Under the turning table of a mobile robot, a stop lever, a striker and a gear mesh move in an open slot where a hand could reach in. Please design a fence round them. It stands on the fixed top plate of the cart and must not touch the table.

Take the turntable's axis and the top plate's upper face as datum. The plate is 10 mm aluminium. The table's flat underside passes 46 mm above it. The outermost moving part inside, the stop lever's eye, reaches a radius of 428 mm. Cover sheets lie on the plate from 486 mm outward.

ISO 13857 allows a slot of up to 6 mm if the hazard lies at least 10 mm behind it. The fence carries no load but a hand or a knock. It is used indoors. We build twelve robots a year, and no tooling money is set aside for this part.

The slot rule fixes the height: 46 − 6 = 40 mm. What remains is to make a thin hoop about 0.9 m across cheaply, twelve times a year. Cut from plate, it would waste the whole middle. A stock 6063 angle of 40 × 20 × 2 mm, rolled to a hoop, needs only about 2.9 m of section and no special tool. It is then drilled and anodised black.

The outside diameter is 910 mm. The lever's eye is then 27 mm behind the outer face, against the 10 mm asked for, and the cover sheets stay 31 mm outside. A height of 40 mm puts the slot right at its 6 mm limit, with nothing left for tolerances. But where the hazard lies at least 20 mm behind, ISO 13857 allows up to 8 mm, so at 27 mm the slot may come out up to 2 mm wider.

The 20 mm foot points inward, so its screws stand behind the fence. Its inner edge, at a radius of 435 mm, passes the lever at 7 mm.

Eight M4 screws on an 885 mm circle hold it. The hoop's ends butt between two of them. The upper edge is broken by 0.3 mm, because a hand may touch it.

The model, in CadQuery:

```python
"""Guard ring. It fences in striker, stop lever and pinion, and ends 6 mm under the table (ISO 13857). The ends of the rolled angle butt between two screws.
z = 0 is the ground, so the top plate's upper face lies at z = 322"""

import cadquery as cq

CLEARANCE = {2.5: 2.9, 3: 3.4, 4: 4.5, 5: 5.5, 6: 6.6, 8: 9}
EDGE_BREAK = 0.3  # on the cut edges of plates and panels that a hand meets

CART_TOP = 322
GUARD_RING_D, GUARD_ANGLE = 910, (40, 20, 2)  # the angle's height, foot and wall


def guard_section():
    """An extruded angle, from its heel inward and up."""
    high, foot, wall = GUARD_ANGLE
    return [(0, 0), (foot, 0), (foot, wall), (wall, wall), (wall, high - EDGE_BREAK), (wall - EDGE_BREAK, high), (EDGE_BREAK, high), (0, high - EDGE_BREAK)]


ring = (
    cq.Workplane("XZ")
    .polyline([(GUARD_RING_D / 2 - u, CART_TOP + v) for u, v in guard_section()])
    .close()
    .revolve(360, (0, 0), (0, 1))
)

screw_holes = (
    cq.Workplane("XY", origin=(0, 0, CART_TOP))
    .polarArray(885 / 2, 22.5, 360, 8)
    .circle(CLEARANCE[4] / 2)
    .extrude(GUARD_ANGLE[2])
)

result = ring.cut(screw_holes)
```
